This part is one of a pair of rails under a drone, from which pods and sensors hang.

- Payload fittings need a plain round rail of 12 mm.
- Two supports hold it, each with a 12.1 mm bore 10 mm long. Their middles are 88 mm each side of the rail's centre.
- The ends may reach 150 mm from the centre.
- It must not creep out endways, yet must draw out to change a pod.
- Load: up to 560 N at mid-length, in a hard landing with the whole load at one side.
- Every gram counts against flight time.
- Rain, dust and sliding clamps.
- 200 a year.

With the diameter given, the choice is the material, and weight settles it: the rod is 59 g in aluminium and would be 172 g in steel.

Strength allows it. Taken as simply supported over 176 mm, 560 N × 176 / 4 = 24.6 N m, and 24,600 / 170 mm³ = 145 MPa, about half of what 6061-T6 yields at.

Bright bar already has the diameter, so the rod is only sawn, faced and grooved. Anodising hardens the surface against sliding clamps.

A spring clip in a 9 mm groove just outside each support stops it endways. The grooves start 93.1 mm from the centre, 0.1 mm beyond the supports' faces, and are 1.15 mm wide. With one clip off, the rod draws out.

Beyond the grooves 2.85 mm of rod backs up the clips, which makes it 194.2 mm long. A 1 mm chamfer at each end finds the bores.

The model, in CadQuery:

```python
"""Payload rod."""

import cadquery as cq

ROD_D = 12
ROD_GROOVE = 9
HANGER_Y = 88
HANGER_T = 10

ROD_CLIP_Y, ROD_CLIP_T = HANGER_Y + HANGER_T / 2 + 0.1, 1.1  # DIN 6799 9
ROD_HALF = ROD_CLIP_Y + 4

r, slot = ROD_D / 2, ROD_CLIP_Y + ROD_CLIP_T + 0.05
end = [
    (r, ROD_CLIP_Y),
    (ROD_GROOVE / 2, ROD_CLIP_Y),
    (ROD_GROOVE / 2, slot),
    (r, slot),
    (r, ROD_HALF - 1),
    (r - 1, ROD_HALF),
    (0, ROD_HALF),
]

result = (
    cq.Workplane("XZ")
    .polyline([(x, -z) for x, z in end[::-1]] + end)
    .close()
    .revolve(360, (0, 0), (0, 1))
)
```
